Design the soft grip for the lower steel handle of a pair of pliers, used with wet and oily hands. Measured from the pivot, the handle has nine even stations from x = 55.7 to 140.5 mm. Its centre lies at y = −22.7, −23.9, −25.8, −27.5, −28.5, −28.6, −28, −26.8 and −26.1. Its widths there are 9.2, 9.2, 8.7, 8, 7.6, 7.5, 7.6, 7.9 and 8.7, and its thicknesses 8.3, 9.9, 11.1, 11.8, 12, 11.9, 11.5, 10.9 and 10.2. The section is widest at mid-thickness; from there its sides lean in by 5° towards both flats, and its corners are rounded to a third of its width. It then tapers to a blunt end at x = 145.4. The grip must stay put under a 510 N squeeze, be no more than 16 mm thick and end before x = 160. We need 50,000 a year and have no dipping tank.

Without a dipping tank, the grip is moulded in TPE as a separate sleeve and pushed on warm. TPE stretches over the handle's 12 mm swell and closes again behind it, so the swell and the curve lock the sleeve without glue.

The bore follows the handle but is 0.4 mm smaller in width and thickness, to keep it tight as forgings vary. The wall is at least 1.2 mm on the flats as moulded, and the outside reaches 14 mm at its thickest, inside the 16 mm allowed. The section is well rounded for the palm, and the mouth has a 0.5 mm edge radius.

The closed end runs out in a small nib at x = 146.9. A 1.2 mm hole through it does two jobs: it lets the mould's long core be held at both ends, and it lets trapped air out as the sleeve goes on.

The part in CadQuery (millimetres):

```python
"""Lower grip."""

import math
import cadquery as cq

DRAFT = 5
GRIP_T = [10.3, 11.9, 13.1, 13.8, 14, 13.9, 13.5, 12.9, 12.2]  # at even steps from mouth to bulb
GRIP_WALL, MOUTH_R = 1, 0.5
GRIP_TIGHT, VENT_D = 0.4, 1.2  # the bore is so much smaller than the handle; the air leaves through the nib
GRIP_ROUND, HANDLE_ROUND = 0.4, 0.33  # corner radius over a section's width
GRIP_END = [(1.7, 0.96), (3.2, 0.82), (4.4, 0.63), (5.6, 0.45), (6.4, 0.25)]  # bulb and drip nib: x past the last row, scale
HANDLE_W, HANDLE_END = 9.2, [(1.7, 0.9), (3.3, 0.62), (4.9, 0.22)]  # steel in the grips

GRIP_X = (55.7, 140.5)  # mouth and bulb
GRIP = [(-22.7, 11.9), (-23.9, 11.5), (-25.8, 10.7), (-27.5, 10), (-28.5, 9.6), (-28.6, 9.5), (-28, 9.6), (-26.8, 9.9), (-26.1, 10.7)]  # y and width at each GRIP_T


def grip_rows():
    """x, y, width and thickness from mouth to bulb."""
    mouth, bulb = GRIP_X
    step = (bulb - mouth) / (len(GRIP_T) - 1)
    return [(mouth + k * step, y, width, GRIP_T[k]) for k, (y, width) in enumerate(GRIP)]


def end_rows(last, end):
    x, y, width, thick = last
    return [last] + [(x + past, y, width * scale, thick * scale) for past, scale in end]


def handle_rows(less=0):
    return [(x, y, min(width - 2 * GRIP_WALL, HANDLE_W) - less, thick - 2 * GRIP_WALL - less) for x, y, width, thick in grip_rows()]


def grip_section(width, thick):
    return cq.Sketch().rect(width, thick).vertices().fillet(GRIP_ROUND * min(width, thick))


def handle_section(width, thick):
    """Widest at the parting of the dies."""
    flat = width / 2 - thick / 2 * math.tan(math.radians(DRAFT))
    points = [(width / 2, 0), (flat, thick / 2), (-flat, thick / 2), (-width / 2, 0), (-flat, -thick / 2), (flat, -thick / 2)]
    return cq.Sketch().polygon(points + points[:1]).vertices("<Y or >Y").fillet(HANDLE_ROUND * width)


def loft_rows(section, rows):
    """A loft along x through the section at each row."""
    wires = []
    for x, y, width, thick in rows:
        plane = cq.Plane((x, y, 0), (0, 1, 0), (1, 0, 0))
        wires += [face.outerWire().moved(plane.location) for face in section(width, thick)]
    return cq.Workplane(obj=cq.Solid.makeLoft(wires))


def grip_skin():
    """A grip's outer shape."""
    rows = grip_rows()
    return (
        loft_rows(grip_section, rows)
        .union(loft_rows(grip_section, end_rows(rows[-1], GRIP_END)))
        .faces("<X")
        .edges()
        .fillet(MOUTH_R)
    )


def grip_bore():
    """A grip's hollow, before it is stretched."""
    rows = handle_rows(GRIP_TIGHT)
    x, y = rows[-1][:2]
    vent = cq.Workplane("YZ", origin=(x, y, 0)).circle(VENT_D / 2).extrude(GRIP_END[-1][0] + 2 * VENT_D)
    return (
        loft_rows(handle_section, rows)
        .union(loft_rows(handle_section, end_rows(rows[-1], HANDLE_END)))
        .union(vent)
    )


result = grip_skin().cut(grip_bore())
```
